- What it does: closes a round opening in each side cover of a camera fork, on a crawler for sewers. Under one of the two it also keeps a loose gear from wandering off its pin.
- Datum: the cover's outer face; minus is inward.
- Opening: 42 mm across, through a wall 1.5 mm thick, with a 0.5 mm chamfer at its outer edge. The cover is anodised aluminium.
- The gear's hub ends at −1.6 mm, 6 mm off the opening's centre. It must keep about 0.1 mm of room there.
- Nearest screw recesses: 25 mm from the opening's centre.
- Load: 0.5 bar of water from outside; air from inside, as the fork is filled through a valve, reckoned at 1 bar like the limit of the crawler's hull; scrapes while the crawler is lowered and handled.
- Never opened in service.
- 120 a year.

As nobody opens it, the cap is glued in, and the glue is also the seal. That saves screws in a wall only 1.5 mm thick.

The spigot is 41.92 mm across, which leaves 0.04 mm all round for the glue. It is exactly as deep as the wall, so its flat inner face lies at −1.5 mm and gives the gear's hub its 0.1 mm of room.

A flange 46 mm across sets that depth. Beyond the opening's chamfer it rests on a ring 1.5 mm wide, and it stays clear of the screw recesses. Once the air inside is lost, water pushes it onto this seat with 0.05 x 1,385 mm² = 69 N. The solid disc is 2.7 mm thick and bows by about 0.002 mm, so the gear stays free.

The air pushes the other way, with 0.1 x 1,385 mm² = 139 N, and only the glue holds the cap against it. Between the chamfers of opening and spigot the glue has 0.7 mm of straight bore, or 92 mm², and so bears 1.5 N/mm² in shear. I take a toughened two-part epoxy, which holds over 10 N/mm² on well-cleaned faces.

The flange stands 1.2 mm out of the cover and is scraped before it. I therefore turn it from 303 stainless bar, where anodised aluminium would soon be scraped bare, and chamfer the rim by 0.5 mm.

CAD program (CadQuery, mm):

```python
"""Fork cap. z runs outward from the fork's middle plane; the cover's outer face, the brief's datum, lies at z = 37.4."""

import cadquery as cq

PLAY = 0.04
LEAD = 0.5  # chamfer of the flange's rim
FORK_COVER_Y = 37.4
FORK_POCKET_Y = 35.9
CAP_D = 46
CAP_SEAT = 42

top = FORK_COVER_Y + 1.2

seat = (
    cq.Workplane("XY", origin=(0, 0, FORK_POCKET_Y))
    .circle(CAP_SEAT / 2 - PLAY)
    .extrude(FORK_COVER_Y - FORK_POCKET_Y)
    .faces("<Z")
    .edges()
    .chamfer(0.3)
)

flange = (
    cq.Workplane("XY", origin=(0, 0, FORK_COVER_Y))
    .circle(CAP_D / 2)
    .extrude(top - FORK_COVER_Y)
    .faces(">Z")
    .edges()
    .chamfer(LEAD)
)

cap = seat.union(flange)

result = cap
```
